- Adds grip to a copper clip that holds a busbar in a surge arrester.
- Datum: the bar's centre line for X; Y forwards from 10 mm behind the bar's front face; Z from the case's side face.
- The clip is a U of 0.8 mm copper with its bridge's outer face at Y 24.0. Its limbs close in at 11° towards the bar; at Y 9 their outer faces are at X ±6.5.
- The clip spans Z 2.2 to 12.6. Slits 1 mm wide at Z 4.55, 7.4 and 10.25 divide each limb into four fingers from Y 17 down.
- Each limb moves out 0.6 mm when the bar enters. Clip and spring together should press with about 30 N a limb.
- Room: X ±11.7, and up to Y 25.1.
- It goes on after all soldering and carries no current by design.
- Cabinet air up to 40 °C, for many years.
- Needed: 150,000 a year.

Copper slowly loses spring force, and steel keeps it better, so this part is stainless 301 strip. It is blanked and formed on a multi-slide.

Only 1.1 mm is free above the clip's bridge, which the 0.8 mm strip fits. The part is a second U over the first and stays on by its own grip, with no joint to make.

Its limbs lean in at 16°, steeper than the clip's 11°, so only the tips touch, at Y 9, just above the place where the clip meets the bar. They are formed 0.5 mm closer than they sit, which gives preload.

The slits match the clip's, so each copper finger has its own steel finger behind it and can follow the bar alone. The inner bend radius is 3.2 mm, four thicknesses, because hard strip cracks in tight bends.

The part in CadQuery (millimetres):

```python
"""Backing spring, drawn as it sits on the clip, not as it is formed."""

from math import cos, radians, sin, tan
import cadquery as cq

BAR_T = 5
BASE = 10
FOOT_OUT = 13
LINK_T = 1.2
LINK_Y = 22
CONTACT_T = 0.8
CONTACT_Z = (2.2, 12.6)
CONTACT_GAP = 10.8
CONTACT_LEAN = 11
FINGERS, SLIT, SLIT_Y = 4, 1, 17  # as on the clip, whose fingers carry the current
BACKING_T = 0.8
BACKING_R = 3.2
BACKING_LEAN = 16
BACKING_BITE = 0.1
BRIDGE_Y = LINK_Y + LINK_T
SLITS = [CONTACT_Z[0] - SLIT / 2 + k * (CONTACT_Z[1] - CONTACT_Z[0] + SLIT) / FINGERS for k in range(1, FINGERS)]


def backing_line():
    """Its tips bear on the contact just over the knees."""
    knee, y = (CONTACT_GAP + CONTACT_T) / 2, BASE - BAR_T / 2
    above, bridge = 1.5, BRIDGE_Y + CONTACT_T + BACKING_T / 2
    tip = knee + above * tan(radians(CONTACT_LEAN)) + (CONTACT_T + BACKING_T) / 2 - BACKING_BITE
    return (tip + (bridge - y - above) * tan(radians(BACKING_LEAN)), bridge), (tip, y + above)


def polar(centre, radius, angle):
    """The point at a radius and an angle about a centre."""
    return centre[0] + radius * cos(radians(angle)), centre[1] + radius * sin(radians(angle))


corner, tip = backing_line()
t = BACKING_T
r = BACKING_R

# centre of the right bend, and the angle halfway round it
lean = radians(BACKING_LEAN)
bend = (corner[0] - (r + t / 2) * (1 + sin(lean)) / cos(lean), corner[1] - r - t / 2)
halfway = (90 - BACKING_LEAN) / 2

strip = (
    cq.Workplane("XY", origin=(0, 0, CONTACT_Z[0]))
    .moveTo(0, bend[1] + r + t)
    .lineTo(bend[0], bend[1] + r + t)
    .threePointArc(polar(bend, r + t, halfway), polar(bend, r + t, -BACKING_LEAN))
    .lineTo(*polar(tip, t / 2, -BACKING_LEAN))
    .lineTo(*polar(tip, -t / 2, -BACKING_LEAN))
    .lineTo(*polar(bend, r, -BACKING_LEAN))
    .threePointArc(polar(bend, r, halfway), (bend[0], bend[1] + r))
    .lineTo(0, bend[1] + r)
    .close()
    .extrude(CONTACT_Z[1] - CONTACT_Z[0])
    .mirror("YZ", union=True)
)

slits = (
    cq.Workplane("YZ")
    .pushPoints([(0, z) for z in SLITS])
    .slot2D(2 * SLIT_Y, SLIT)
    .extrude(FOOT_OUT, both=True)
)

result = strip.cut(slits)
```
